Four cable clamps along a robot arm each need a cap, so that's 1200 a year, all alike. The cap holds a 48 mm harness in a foam bush against the clamp's bracket. The bush is 56 mm in diameter, with a collar at each end, 50 mm apart.

Heights count from the bracket's floor, on which the bush lies. Two upright tabs stand on either side of the bush, 64 mm apart over their outer faces and 46 mm high. Each has an M4 thread 38 mm up, halfway between the collars. The foam should end up squeezed by about 3 mm, enough to grip the harness without crushing its leads. Fitters work overhead and must be able to open the clamp without freeing the bracket. Expect oil mist and constant small movements of the harness.

Squeezing a 56 mm bush by 3 mm puts the cap's inside 53 mm above the floor. A simple U does this: 3 mm S235 sheet, laser-cut, bent twice and powder-coated. Even at 1200 a year the blank is so plain that a press tool isn't needed.

The legs go over the tabs' outer faces, so the screws go in from the side, where a fitter can reach them. The legs are 65 mm apart inside. At 64 mm, just as wide as the tabs, a powder coat of about 0.1 mm on each leg would make the cap 0.2 mm too tight, even before the bends' scatter. The extra millimetre leaves 0.8 mm for that scatter and any paint on the tabs; the screws then draw the legs in against the tabs. Each leg has one 4.5 mm hole that meets the M4 thread. The screws thus fix the height of the cap and with it the squeeze, however hard they are tightened.

The cap is 50 mm long and fits between the bush's collars, which keep the bush from creeping out. The legs are 42 mm high over all and reach well below the screws, so they lie flat on the tabs. Friction and the squeezed foam keep the cap from pivoting about its two screws.

The model, in FreeCAD:

```python
"""Clamp cap, drawn upside down: z = 0 is its outer face, 56 mm above the bracket's floor, and the legs point to +z.

CAP_SCREW_Z, HARNESS_Z and CAP_TOP count from the bracket's underside, 4 mm below its floor.
"""

import FreeCAD as App
import Part
from FreeCAD import Vector

CLEARANCE = {4: 4.5, 5: 5.5, 6: 6.6, 8: 9, 10: 11, 12: 13.5, 16: 17.5, 20: 24}


def edges_at(shape, y, z):
    """The edges along x at height z, at y and at -y."""
    return [e for e in shape.Edges
            if abs(abs(e.CenterOfMass.y) - y) < 1e-4 and abs(e.CenterOfMass.z - z) < 1e-4]


HARNESS_D = 48
BRACKET, LINER = 4, 4  # thickness of the brackets, and of the foam that the cap squeezes
CLAMP_LONG = 50
CLAMP_HALF = 24
CAP_SCREW_Z = 42
HARNESS_Z = BRACKET + HARNESS_D / 2 + 0.625 * LINER
LEG_PLAY = 0.5  # a side, between leg and tab, for the powder coat and the bends' scatter
CAP_HALF, CAP_TOP = CLAMP_HALF + 2 * BRACKET + LEG_PLAY - 3, 2 * HARNESS_Z - BRACKET + 3

t = 3
high = 42
inside = CAP_HALF + t
outside = CAP_HALF + 2 * t

piece = Part.makeBox(CLAMP_LONG, 2 * outside, high, Vector(0, -outside, 0))
piece = piece.cut(Part.makeBox(CLAMP_LONG + 2, 2 * inside, high, Vector(-1, -inside, t)))

# bends
piece = piece.makeFillet(2 * t - 0.01, edges_at(piece, outside, 0))
piece = piece.makeFillet(t - 0.01, edges_at(piece, inside, t))

# screw holes, through both legs
piece = piece.cut(Part.makeCylinder(CLEARANCE[4] / 2, 2 * outside + 2,
                                    Vector(CLAMP_LONG / 2, -outside - 1, CAP_TOP - CAP_SCREW_Z), Vector(0, 1, 0)))

result = piece
Part.show(result)
```
